Two 12 mm adjusting shafts in a sewing machine's feed have to be kept from moving endways. On the first, a disc spring 25 mm across lies between an iron wall and this part, squeezed to 1.4 mm. It presses with about 300 N, and its rim must be carried fully so that its friction holds the setting. On the second, the part fits between a wall and a swinging bar, 6.1 mm apart. A neighbouring part limits the radius to 13.2 mm from the shaft's axis. The place is oily, and the position is set at assembly. That makes 600 a year.

The narrow gap sets the width: 5.8 mm in 6.1 mm leaves 0.3 mm to share between wall and bar. The disc spring sets the diameter. At 25 mm the collar carries the whole rim and stays 0.7 mm inside the radius that is free.

So that the rim bears to its edge, one face is left flat and full, with no chamfer. Only the other face is bevelled, over 0.8 mm of the width.

An M4 set screw holds the collar on the shaft and lets it be placed at assembly. It lies 2.7 mm from the full face, which keeps its hole between that face and the bevel. The wall is 6.5 mm thick, so a 4 mm screw sinks well below the rim and can't catch on anything.

It is turned from free-cutting steel in one chucking, so that bore and face are square, then cross-drilled, tapped and blackened.

The model, in FreeCAD:

```python
"""Large collar."""

import FreeCAD as App
import Part
from FreeCAD import Vector

SHAFT = 12
LARGE_COLLAR_W = 5.8

body = Part.makeCylinder(25 / 2, LARGE_COLLAR_W - 0.8)
bevel = Part.makeCone(25 / 2, 22 / 2, 0.8, Vector(0, 0, LARGE_COLLAR_W - 0.8))
bore = Part.makeCylinder(SHAFT / 2, LARGE_COLLAR_W + 2, Vector(0, 0, -1))
ring = body.fuse(bevel).cut(bore)

# For a set screw as long as it is thick, through a wall to the shaft
d = 4
wall = 6.5
set_hole = Part.makeCylinder(
    d / 2,
    wall + d / 4 + 1,  # 1 mm proud of the outside
    Vector(SHAFT / 2 - d / 4, 0, 2.7),
    Vector(1, 0, 0),
)

result = ring.cut(set_hole)
Part.show(result)
```
